This pin joins a levelling rod to a cast boss in a palletizing robot, and 600 a year are needed. The boss is 46 mm long with a 50 mm bore, and its outer face, the datum, has six M8 threads on an 82 mm circle. On the boss's other side the rod's eye carries two 32008 taper roller bearings (40 mm bore, 19 mm wide), side by side from 58 to 96 mm. A 50x62x5 shaft seal in the eye, from 49 to 54 mm, runs on the pin and keeps the dust out. Whatever meets the first bearing's inner ring must be no wider than 46 mm for the last 4 mm, or it rubs the cage. The rod pushes and pulls with up to 6 kN while the joint swings; both inner rings must be clamped endwise, and the pin must come out again after years in dust.

Strength is easy here. The load acts 77 mm from the datum, 19 mm beyond the step where the 40 mm journal begins: 6 kN x 19 mm = 114 N m, or 18 MPa there. The bearings and the boss set the diameters.

The pin is turned from 42CrMo4 and its seats are ground, since the inner rings need a tight 40.03 mm journal and the boss a close 49.97 mm shank. The shank keeps its ground 49.97 mm past the boss, up to 54 mm, since the seal's lip runs on it. It then steps down to 46 mm for its last 4 mm to clear the cage.

The journal is 37.5 mm long, half a millimetre less than the two bearings. A plate screwed to the M8 thread in the pin's end therefore clamps the rings and not the pin. At the other end a flange, 110 mm across and 15 mm thick, takes six counterbored screws. Two M6 threads in it take jacking screws, which push the pin out when it has stuck.

CAD program (CadQuery, mm):

```python
"""Rod pin."""

import cadquery as cq

PLAY = 0.06
BEARING_FIT = 0.03
BOSS_HALF = 23
EYE_GAP = 2
PIN_D, PIN_FLANGE_D, PIN_FLANGE_T, PIN_PCD = 50, 110, 15, 82
EYE_BEARING = (40, 68, 19, 14.5)
EYE_SHOULDER = 10
CAGE_D, CAGE_L = 46, 4  # abutment sizes of the 32008: what meets a cone's small face is no wider for this length, and so clears the cage
CHAMFER = 0.8

JOURNAL_D, JOURNAL_L = EYE_BEARING[0] + BEARING_FIT, 2 * EYE_BEARING[2] - 0.5
ROD_SHANK = 2 * BOSS_HALF + EYE_GAP + EYE_SHOULDER
SHANK_D = PIN_D - PLAY / 2
SHANK_CHAMFER = min(CHAMFER, 0.4 * (SHANK_D - CAGE_D) / 2)  # the step down to the cage is narrow

# flange
piece = (
    cq.Workplane("XY", origin=(0, 0, -PIN_FLANGE_T))
    .circle(PIN_FLANGE_D / 2)
    .extrude(PIN_FLANGE_T)
    .edges("%CIRCLE")
    .chamfer(CHAMFER)
)

# a shank that ends against a cone, stepped down under its cage, then the journal
for d, length, chamfer in (
    (SHANK_D, ROD_SHANK - CAGE_L, SHANK_CHAMFER),
    (CAGE_D, CAGE_L, CHAMFER),
    (JOURNAL_D, JOURNAL_L, CHAMFER),
):
    piece = (
        piece.faces(">Z")
        .workplane(origin=(0, 0, 0))
        .circle(d / 2)
        .extrude(length)
        .faces(">Z")
        .edges()
        .chamfer(chamfer)
    )

# M8 flange screws, heads let in from below
piece = (
    piece.faces("<Z")
    .workplane(origin=(0, 0, 0))
    .polarArray(PIN_PCD / 2, 30, 360, 6)
    .cboreHole(9, 15, 9)
)

# two for jacking screws, M6
piece = (
    piece.copyWorkplane(cq.Workplane("XY"))
    .polarArray(PIN_PCD / 2, 120, 360, 2)
    .hole(6)
)

# M8 thread in the end, 18 deep, with its pilot hole
piece = (
    piece.faces(">Z")
    .workplane(origin=(0, 0, 0))
    .cboreHole(6.8, 8, 18, 18 + 3 * 1.25)
)

result = piece
```
